A scrubber's upper tank tips sideways on two hinges, 280 mm apart along one line. This is the fixed leaf of each, on the lower tank. Datum: the middle of the hinge's pin.

- Pin: 5 mm, 120 mm between its clips.
- The moving leaf has two knuckles, each 24 mm wide at most, centred 24 mm to either side of the datum. With the tank shut, its flat lies over this leaf, 2.6 mm above the pin's axis.
- The lower tank's ledge lies 4.6 mm below the pin's axis. It is flat from 13 to 37 mm in from the pin, and its edges are rounded.
- M5 inserts in the ledge: 26 mm in from the pin, at -32, 0 and 32 mm along it. The plastic shrinks unevenly, so over both hinges each may be 1.8 mm out along the pin; the knuckles must still mesh with the moving leaf's, and both pins line up.
- Load per hinge: 500 N across the pin as the tank drops on its stop, 200 N along it from the handle.
- Wet; no rust stains on white plastic.
- 800 a year.

Rust stains rule out plated steel, so this is 304, 2 mm, laser-cut and then curled round the pin. Three knuckles alternate with the moving leaf's two. Their bore is 5.2 mm and their outside radius 4.6 mm, so the leaf lies flat on the ledge with the pin at its given height.

The 500 N tries to uncurl the knuckles. At a mean radius of 3.6 mm it makes 1.8 N m over 71 mm of knuckle, or 38 MPa. Pressing down, it bends the leaf over the ledge's edge, up to 13 mm in from the pin: 6.5 N m over the full 120 mm, or 81 MPa. Both are well below the yield of 304, about 210 MPa.

The three screw slots, 9 × 5.8 mm, run along the pin. They give an M5 screw 2 mm each way against the 1.8 mm asked, so the knuckles can be set to the moving leaf's on any tank. Across the slots the screws have 0.4 mm each way, to bring both pins into one line. Friction then holds it: three screws at 2 kN and a coefficient of 0.15 make 0.9 kN, against 200 N. The screws need flanged heads to bridge the slots, and low ones, as the shut moving leaf leaves 5.2 mm over this one: flanged button heads to ISO 7380-2 are 2.75 mm high, but hex flange heads would foul it.

The part in build123d (millimetres):

```python
"""Lower hinge leaf."""

import math
from build123d import *

UP = (0, 0, 1)
REAR = (1, 0, 0)
RIGHT = (0, 1, 0)
SEAM_Z = 521.5
SEAM_GAP = 3
LEDGE_Z = SEAM_Z - SEAM_GAP / 2
HINGE_X = (36, 316)
HINGE_Y = -234
HINGE_LENGTH = 120
HINGE_T = 2
HINGE_PIN = 5
HINGE_LEAF = 42
KNUCKLE_R = HINGE_PIN / 2 + 0.1 + HINGE_T
TANK_SCATTER = 0.008
SLOT_WIDTH = {4: 4.8, 5: 5.8, 6: 7, 8: 9}


def at(x, y, z, way=UP, x_dir=None):
    """A place whose z points along way: for a screw, out of the work."""
    return Plane((x, y, z), x_dir or (RIGHT if abs(Vector(way).normalized().X) > 0.99 else Vector(REAR) - Vector(way).normalized() * Vector(way).normalized().X), way).location


def amid(places):
    return Pos(sum((place.position for place in places), Vector()) / len(places))


HINGES = [Pos(x, HINGE_Y, LEDGE_Z + KNUCKLE_R) for x in HINGE_X]
LOWER_HINGE_SCREWS = [hinge * at(x, 26, HINGE_T - KNUCKLE_R) for hinge in HINGES for x in (-32, 0, 32)]


def outline(corners, grow=0):
    """A face from corners (u, v) or (u, v, radius), grown by grow all round."""
    with BuildSketch() as sketch:
        Polygon(*[c[:2] for c in corners], align=None)
        for u, v, radius in [c for c in corners if len(c) > 2 and c[2]]:
            fillet(sketch.vertices().sort_by_distance((u, v, 0))[0], radius)
        if grow:
            offset(amount=grow)
    face = sketch.face()
    return face if face.normal_at().Z > 0 else -face


def upward(face, z0, z1):
    """A plan (x, y) drawn out from z0 to z1."""
    return Solid.extrude(Pos(0, 0, z0) * face, (0, 0, z1 - z0))


def slots(places, thread, depth, centre):
    """Slots in the part being built, for screws into a tank: they point at centre, and the furthest sets their length."""
    ways = [(place.inverse() * centre).position for place in places]
    travel = 2 * TANK_SCATTER * max(math.hypot(way.X, way.Y) for way in ways)
    length = math.ceil(2 * (SLOT_WIDTH[thread] + travel)) / 2
    for place, way in zip(places, ways):
        with BuildSketch(Plane(place)) as slot:
            SlotOverall(length, SLOT_WIDTH[thread], rotation=math.degrees(math.atan2(way.Y, way.X)))
        extrude(slot.sketch, amount=-depth, mode=Mode.SUBTRACT)


def slab(size, z0, z1, radius=0, centre=(0, 0)):
    w, h = size
    return upward(outline([(centre[0] + a * w / 2, centre[1] + b * h / 2, radius) for a, b in ((-1, -1), (1, -1), (1, 1), (-1, 1))]), z0, z1)


way = -1
knuckles = (-2, 0, 2)
screws = LOWER_HINGE_SCREWS

step = HINGE_LENGTH / 5
with BuildPart() as part:
    with BuildSketch(Plane.YZ):
        Circle(KNUCKLE_R)
        Circle(KNUCKLE_R - HINGE_T, mode=Mode.SUBTRACT)
        add(outline([(0, 0), (0, way * 9), (9, way * 9), (9, way * 1.2)]), mode=Mode.SUBTRACT)
        with Locations((HINGE_LEAF / 2, way * (KNUCKLE_R - HINGE_T / 2))):
            Rectangle(HINGE_LEAF, HINGE_T)
    extrude(amount=HINGE_LENGTH / 2, both=True)
    add([slab((step + 0.6, 14), -9, 9, 0, (k * step, -1)) for k in range(-2, 3) if k not in knuckles], mode=Mode.SUBTRACT)
    places = [HINGES[0].inverse() * place for place in screws]
    slots(places[:len(places) // 2], 5, HINGE_T, amid(places))  # along the pin, so that the knuckles line up on any two tanks

result = part.part
```
